A small toy motor, running at about 10,500 rpm, must drive a nylon gear at right angles and 24 times slower, and the gear must not drive it back when the current is off. The motor's plain shaft is 2 mm across and stands 9 mm out of its front, past a boss 1.6 mm high. The gear has 24 straight teeth of module 0.5 and is 2.8 mm wide; its axis passes 8.58 mm from the shaft's axis and 6.9 mm ahead of the motor's front. The gearbox floor is 13.9 mm from that front. Stalled, the motor gives 0.0024 N m, and the teeth then push about 5 N along the shaft. Design the piece on the motor shaft, for 60,000 toys a year and silicone grease put in once.

A ratio of 24 on a 24-tooth gear means a single-start worm. The centre distance leaves a pitch diameter of 5 mm with 0.08 mm of play. The lead is 1.57 mm, so the thread rises at 5.7°, and the gear can't drive it back while friction stays above about 0.1. Grease brings that close, so holding has to be tested.

Acetal runs well against nylon. The mould parts along the worm's axis, so the thread comes out without unscrewing, and a pin forms the bore.

The bore is 0.04 mm smaller than the shaft and grips it over 5.6 mm, with no key or glue. That stretches the plastic by 2%. At the thread's root, 0.9 mm of wall remains around the bore.

The worm is 7 mm long and centred on the gear's axis. It starts 3.4 mm from the motor's front, clear of the boss.

The model, in CadQuery:

```python
"""Worm. One start, right hand; the thread's crest lies on +X at Z = 0.
Z = 0 is the end toward the motor, 3.4 mm from the motor's front; Z points away from the motor."""

import math
import cadquery as cq

PRESSURE = 20
FINE = 0.5
WORM_D = 5
WORM_L = 7
WORM_BACKLASH = 0.03
WORM_GRIP = 0.04
MOTOR_SHAFT_D = 2


def tan(degrees):
    return math.tan(math.radians(degrees))


def polar(r, degrees):
    return r * math.cos(math.radians(degrees)), r * math.sin(math.radians(degrees))


lead, tip, root = math.pi * FINE, WORM_D / 2 + FINE, WORM_D / 2 - 1.2 * FINE
half = lambda r: 360 / lead * (lead / 4 - WORM_BACKLASH / 2 - (r - WORM_D / 2) * tan(PRESSURE))
radii = [tip + (root - tip) * k / 8 for k in range(9)]

section = (
    cq.Workplane("XY")
    .moveTo(*polar(tip, -half(tip)))
    .threePointArc(polar(tip, 0), polar(tip, half(tip)))
    .spline([polar(r, half(r)) for r in radii[1:]], includeCurrent=True)
    .threePointArc(polar(root, 180), polar(root, -half(root)))
    .spline([polar(r, -half(r)) for r in radii[-2::-1]], includeCurrent=True)
    .close()
)
turn = section.twistExtrude(WORM_L / 9, 360 * WORM_L / 9 / lead).solids().val()
turns = [
    turn.moved(cq.Location((0, 0, k * WORM_L / 9), (0, 0, 1), 360 * k * WORM_L / 9 / lead))
    for k in range(9)
]
bore = cq.Workplane("XY").circle((MOTOR_SHAFT_D - WORM_GRIP) / 2).extrude(WORM_L)
worm = cq.Workplane("XY").newObject(turns).combine().cut(bore)

result = worm
```
